Bring the light of a status lamp from inside a sealed balcony battery to a symbol on its front, and keep the lamp's hole tight to IP65. On one axis, measured from the product's front, the lamp board lies 28 mm back, the aluminium lid's flat front face 19 mm back, with a 4.5 mm hole through 2.6 mm of metal, and the back of a trim strip 2.2 mm back, leaning 5° with its foot rearward. The strip's opening is a lightning shape, 0.2 mm larger all round than the corners (1.4, 7.8), (−2.5, −1.2), (−0.5, −1.2), (−2, −7.8) and the same with signs reversed, in mm from the axis; strip and panel shift up to 0.8 mm on the lid through sun, frost and tolerance, the panel's window is about 9 × 20 mm, and 50,000 are needed a year.

The lamp is behind the seal and the symbol in front of it, 26 mm apart, so one piece of acrylic does both jobs: it pipes the light and plugs the hole. Moulded acrylic carries light well and keeps its colour in the sun.

The collar is 12 × 24 mm and 2 mm thick. It is bonded to the lid and gives the glue about 260 mm² round the hole. Behind it a round stem, 3.6 mm at its root and 3.4 mm at its tip, passes the 4.5 mm hole and ends 2 mm short of the board, which leaves room for the lamps.

In front, the guide has the lightning shape itself, 1 mm larger all round than the symbol's corners. That puts it 0.8 mm beyond the strip's opening, as far as the strip can shift; with 0.6 mm, up to 0.2 mm along the symbol's edge would go dark. The panel's window still clears it by 1 mm. The guide's own corners are rounded by about 1 mm, so the symbol's sharpest tips may lose about 0.2 mm at the full shift. The end is cut at the strip's 5° and stops 0.3 mm behind it, so the two do not rub.

CAD program (build123d, mm):

```python
"""Light guide. A light pipe that ends behind the strip's symbol; its collar is bonded to the lid at z = 0 and seals the hole. z points to the product's front, y up."""

import math
from build123d import *

LID_Y = 22
SEAM = 0.3
STRIP_Z, STRIP_T, STRIP_LEAN = 40, 0.8, 5
LAMP_Z = 23.5
FLASH = [(1.4, 7.8), (-2.5, -1.2), (-0.5, -1.2), (-2, -7.8), (-1.4, -7.8), (2.5, 1.2), (0.5, 1.2), (2, 7.8)]  # status light
PANEL_DRIFT, GUIDE_COLLAR, GUIDE_STEM = 0.8, (12, 24, 2), (3.4, 7)  # sun, frost and tolerance shift the panel's ends on the lid
LID_T = 3
DOWN = (Align.CENTER, Align.CENTER, Align.MAX)


def tan(degrees):
    return math.tan(math.radians(degrees))


def level(z):
    """Sketch in x and y."""
    return Plane.XY.offset(z)


def to_floor(spots, z):
    return [Location((x, y, z), (180, 0, 0)) for x, y in spots]


def rect(w, h, r=0, u=0, v=0):
    return span(u - w / 2, u + w / 2, v - h / 2, v + h / 2, r)


def span(u0, u1, v0, v1, r=0):
    return [(u0, v0, r), (u1, v0, r), (u1, v1, r), (u0, v1, r)]


def outline(plane, corners, inset=0.0):
    """The face within corners (u, v, radius), moved inward by inset."""
    if sum(a[0] * b[1] - a[1] * b[0] for a, b in zip(corners, corners[1:] + corners[:1])) < 0:
        corners = corners[::-1]
    points, turns, edges = [Vector(c[0], c[1]) for c in corners], [], []
    for k, corner in enumerate(corners):
        a, b = (points[k] - points[k - 1]).normalized(), (points[(k + 1) % len(points)] - points[k]).normalized()
        half = math.atan2(a.cross(b).Z, a.dot(b)) / 2
        way, inward = math.copysign(1, half), Vector(-(a + b).Y, (a + b).X).normalized()
        tip = points[k] + inward * (inset / math.cos(half))
        r = max(corner[2] - way * inset, 0.3) if any(corner[2:]) else 0
        reach = r * abs(math.tan(half))
        turns.append((tip - a * reach, tip + inward * (way * r * (1 / math.cos(half) - 1)), tip + b * reach, r))
    for k, (start, middle, end, r) in enumerate(turns):
        if (start - turns[k - 1][2]).length > 1e-6:
            edges.append(Edge.make_line(turns[k - 1][2], start))
        if r:
            edges.append(Edge.make_three_point_arc(start, middle, end))
    return plane * Face(Wire(edges))


def flank(a, b):
    """The face between two like edges."""
    if a.geom_type == GeomType.LINE:
        return Face(Wire.make_polygon([a @ 0, a @ 1, b @ 1, b @ 0]))
    if (b.arc_center - a.arc_center).cross(a.normal()).length > 1e-6:
        return Face.make_surface_from_curves(a, b)
    return Face.revolve(Edge.make_line(a @ 0, b @ 0), math.degrees(a.length / a.radius), Axis(a.arc_center, (a @ 0 - a.arc_center).cross(a % 0)))


def tapered(wide, narrow, mode=Mode.ADD):
    """The solid between two like outlines, with flat and conical sides."""
    add(Solid(Shell([wide, narrow, *map(flank, wide.edges(), narrow.edges())])), mode=mode)


def prism(corners, plane, start, end, draft=0, inset=0.0, mode=Mode.ADD):
    """Extrudes an outline from start to end; a positive draft narrows it on the way."""
    face, way = outline(plane(start), corners, inset), plane(end).origin - plane(start).origin
    if draft:
        tapered(face, outline(plane(end), corners, inset + way.length * tan(draft)), mode)
    else:
        extrude(face, way.length, dir=way.normalized(), mode=mode)


def bosses(places, d, height, draft=2, mode=Mode.ADD):
    """Round bosses whose top, d across, lies at each place."""
    with Locations(*places):
        Cone(d / 2 + height * tan(draft), d / 2, height, align=DOWN, mode=mode)


def inside_corners(part, *planes):
    """The sharp hollow edges; with planes, those that lie in one of them."""
    first, found = {}, []
    for face in part.faces():
        for edge in face.edges():
            other = first.setdefault(edge, face)
            if other is not face and (not planes or any(all(abs((edge @ t - plane.origin).dot(plane.z_dir)) < 0.01 for t in (0, 0.4, 1)) for plane in planes)):
                if other.normal_at(edge @ 0.5).cross(face.normal_at(edge @ 0.5)).dot(edge % 0.5) > 0.5:
                    found.append(edge)
    return ShapeList(found)


face, (wide, long, thick), (d, stem) = LID_Y - LID_T - (STRIP_Z - LAMP_Z) * tan(STRIP_LEAN), GUIDE_COLLAR, GUIDE_STEM
with BuildPart() as guide:
    prism([(u, v, 0.02) for u, v in FLASH], level, face, 0, -0.5, -PANEL_DRIFT - 0.2)  # the strip's opening is 0.2 larger than the symbol
    split(bisect_by=Plane(Location((0, 0, face - STRIP_T - SEAM), (STRIP_LEAN, 0, 0))), keep=Keep.BOTTOM)
    prism(rect(wide, long, 3), level, 0, thick, 2)
    bosses(to_floor([(0, 0)], -stem), d, stem, 1)
    fillet(inside_corners(guide.part), 0.3)

result = guide.part
```
